A proximity switch under a gantry's bridge tells the controller where the carriage is. The bracket holds that switch.

- Fixing: two M6 threads in the bridge's flat underside, 200 apart along the travel and 40 behind the bridge's front face.
- Switch: M18 x 1, 65 long, held between two nuts 24 across flats. Its axis is level, square to the travel and 38 below the underside. Its sensing face stands 42 in front of the bridge's front face.
- The fitter must be able to shift the switch by 200 along the travel without drilling.
- Steel flags pass 46 in front of the bridge's front face; keep clear of them.
- No load but the switch and its lead. Dusty hall.
- 80 are needed each year.

Two faces at right angles do the job: one under the bridge, one hanging down to carry the switch. I laser-cut S235 sheet, 3 mm thick, and bend it once with a 3 mm inside radius.

The hanging face is flush with the bridge's front and 57 deep, so the nut, 28 over its corners, bears fully round an axis 38 down. Its slot is 261 x 18.5. An M18 switch can slide 242 along it, more than the 200 asked, and the nuts still bear on nearly 3 mm above and below. That fixes the length at 285, which leaves 12 at each end of the slot.

The upper face is 55 deep, for two 6.6 holes 40 behind the front. Black powder coat protects it.

The part in FreeCAD (millimetres):

```python
"""Switch bracket."""

import FreeCAD as App
import Part
from FreeCAD import Vector

DOWN = Vector(0, 0, -1)
CLEAR = {4: 4.5, 5: 5.5, 6: 6.6, 8: 9, 10: 11, 12: 13.5}


def both(v):
    return (-v, v)


def grid(xs, ys):
    return [Vector(x, y, 0) for x in xs for y in ys]


THIN_T = 3
SWITCH_BRACKET_L = 285
SWITCH_BRACKET_H = 57
SWITCH_BRACKET_SCREWS = grid(both(100), [40])
SWITCH_DROP = 38
SWITCH_HOLE_D = 18.5


def drill(shape, points, way, d, depth):
    """Holes from the given points inward."""
    return shape.cut([Part.makeCylinder(d / 2, depth, p, way) for p in points])


def bent_section(start, corner, end, t):
    """Sheet bent at a right angle along its outside corner, with an inside radius of one thickness."""
    u = (start - corner).normalize()
    v = (end - corner).normalize()
    centre = corner + (u + v) * (2 * t)
    middle = (u + v).normalize()

    def bend(radius):
        return [centre - v * radius, centre - middle * radius, centre - u * radius]

    outer = bend(2 * t)
    inner = bend(t)
    return Part.Face(Part.Wire([
        Part.LineSegment(start, outer[0]).toShape(),
        Part.Arc(*outer).toShape(),
        Part.LineSegment(outer[2], end).toShape(),
        Part.LineSegment(end, end + u * t).toShape(),
        Part.LineSegment(end + u * t, inner[2]).toShape(),
        Part.Arc(*inner[::-1]).toShape(),
        Part.LineSegment(inner[0], start + v * t).toShape(),
        Part.LineSegment(start + v * t, start).toShape(),
    ]))


x0 = -SWITCH_BRACKET_L / 2
section = bent_section(Vector(x0, 55, 0), Vector(x0, 0, 0), Vector(x0, 0, -SWITCH_BRACKET_H), THIN_T)
bracket = section.extrude(Vector(SWITCH_BRACKET_L, 0, 0))

window_l = SWITCH_BRACKET_L - 24
window = Part.makeBox(window_l, THIN_T, SWITCH_HOLE_D,
                      Vector(-window_l / 2, 0, -SWITCH_DROP - SWITCH_HOLE_D / 2))
window = window.makeFillet(3, [e for e in window.Edges if abs(e.Length - THIN_T) < 0.01])
bracket = bracket.cut(window)
bracket = drill(bracket, SWITCH_BRACKET_SCREWS, DOWN, CLEAR[6], THIN_T)

result = bracket
Part.show(result)
```
